The presser bar of a sewing machine needs a bracket fixed to it, inside the head, that does three jobs. It seats the pressure spring, 9 mm outside diameter, which pushes down with up to 45 N. It is pushed up from below by a lifting block. And it stops the bar from turning, so that the foot's needle slot stays in line; the needle is 14 mm from the bar, with 0.75 mm free on each side of it. Datum: the bar's axis, y towards the front. The bar is 6.32 mm in diameter. The arm's machined face is at y 3.5, on the side x greater than 7 only, and the removable front cover's inner face is at y 10. From its working position the bracket rises 5.5 mm, and the ceiling is 16.4 mm above its underside. The fitter sets its height and angle on the bar from the front, with the cover off. 20,000 needed a year.

Setting by hand means a clamp that can be loosened, so one M4 set screw bears on the bar from the front. The body runs forward to y 9.9, which gives 6.7 mm of thread in front of the bar. A 5 mm screw sinks in completely and cannot scrape the cover.

A nose extends to x 16 and slides between arm and cover with 0.1 mm on each side. The bar can then turn by 0.1/16 of a radian, which moves the foot 0.09 mm at the needle, well inside the 0.75 mm allowed.

The bracket is 8 mm high. That leaves 2 mm of metal above and below the M4 thread and 8.4 mm of rise under the ceiling. The top round the bar is 11 mm wide, enough to seat the 9 mm spring.

With one outline from top to bottom it is pressed in sintered steel. The bore is reamed to 6.35 mm and the screw hole tapped afterwards.

The part in FreeCAD (millimetres):

```python
"""Guide bracket."""

import FreeCAD as App
import Part
from FreeCAD import Vector

NEEDLE_Y = 244
FACE_Y = 254
BAR_D = 6.35
LIFTER_Y = 247.5
BRACKET_T = 8
TAP_RUN = 2.3  # a tap runs on so far into a bore

nose = 16
near, far = LIFTER_Y - NEEDLE_Y + 0.1, FACE_Y - NEEDLE_Y - 0.1


def upright_edges(shape, *corners):
    """The edges along Z that stand on the given (x, y) corners."""
    return [
        e
        for e in shape.Edges
        if any(all(abs(v.X - x) < 1e-4 and abs(v.Y - y) < 1e-4 for v in e.Vertexes) for x, y in corners)
    ]


# the nose slides between the arm and the front cover
points = [(-5.5, -5.5), (5.5, -5.5), (5.5, near), (nose, near), (nose, far), (-5.5, far)]
outline = Part.makePolygon([Vector(x, y, 0) for x, y in points + points[:1]])
bracket = Part.Face(outline).extrude(Vector(0, 0, BRACKET_T))
bracket = bracket.makeFillet(5, upright_edges(bracket, (-5.5, -5.5), (5.5, -5.5)))
bracket = bracket.makeFillet(0.5, upright_edges(bracket, (5.5, near)))
bracket = bracket.makeFillet(1, upright_edges(bracket, (nose, near), (nose, far)))
bracket = bracket.makeFillet(2, upright_edges(bracket, (-5.5, far)))

# An M4 hole from the front face into the bore
set_screw_hole = Part.makeCylinder(
    4 / 2, far - BAR_D / 2 + TAP_RUN, Vector(0, far, BRACKET_T / 2), Vector(0, -1, 0)
)
bore = Part.makeCylinder(BAR_D / 2, BRACKET_T)

result = bracket.cut(set_screw_hole).cut(bore)
Part.show(result)
```
